- Links a trigger to a yoke in a toy hand; the yoke must follow the trigger's 16 mm stroke closely.
- Datum: the trigger's bearing face, y = 0, and the arm's centreline, x = 0.
- The pull runs along x = 3.8. Posts of 4.6 mm stand on the centreline, and a wall near the yoke has a passage 2.2 mm wide.
- Trigger end: a seat to the right of the line, with a round nose. Its pocket is 8.4 mm deep from the line.
- Yoke end: a groove to the left, also 8.4 mm deep, whose bearing face is at y = 349.
- Always in tension: 2.8 N at rest, 100 N in a full squeeze.
- Damp air; 200,000 a year.

Stretch is lost stroke, which rules out cord. Steel wire 1.8 mm thick clears the posts by over 0.5 mm and gives 100 x 351/(206,000 x 2.54) = 0.07 mm.

Each end is simply bent to a right-angle hook, one to the right and one to the left, in one plane. The hooks decide the material. With the load at the middle of the straight leg, 5.8 mm from the rod's line, bending gives 580/0.573 = 1,010 MPa, and the pull adds 39 MPa. Mild wire would open; spring wire holds.

The hooks' axes are 350.9 mm apart, which leaves 0.1 mm of slack between the bearing faces. The bend's centreline radius is 3.6 mm, an inside radius of 1.5 wire diameters. The hooks reach 8 mm from the rod's line, so 4.4 mm stays straight for the bending tool to hold. Zinc plating keeps off rust, and baking afterwards drives out hydrogen, which would make hard wire brittle.

CAD program (CadQuery, mm):

```python
"""Rod. The origin is where its line meets the axis of the trigger's hook: x = 3.8, y = -0.9 from the brief's datum."""

import cadquery as cq

ROD_D = 1.8
ROD_BEND, HOOK_L = 3.6, 8
TRIGGER_Y = 47.5
HOOK_SEAT = 11.5
KNUCKLE_Y = 424
YOKE_HOOK = -15
ROD_Y = TRIGGER_Y + HOOK_SEAT - ROD_D / 2
ROD_L = KNUCKLE_Y + YOKE_HOOK - ROD_Y

path = (
    cq.Workplane("XY")
    .moveTo(HOOK_L, 0)
    .lineTo(ROD_BEND, 0)
    .tangentArcPoint((0, ROD_BEND), relative=False)
    .lineTo(0, ROD_L - ROD_BEND)
    .tangentArcPoint((-ROD_BEND, ROD_L), relative=False)
    .lineTo(-HOOK_L, ROD_L)
)

rod = cq.Workplane("YZ").workplane(offset=HOOK_L).circle(ROD_D / 2).sweep(path)

result = rod
```
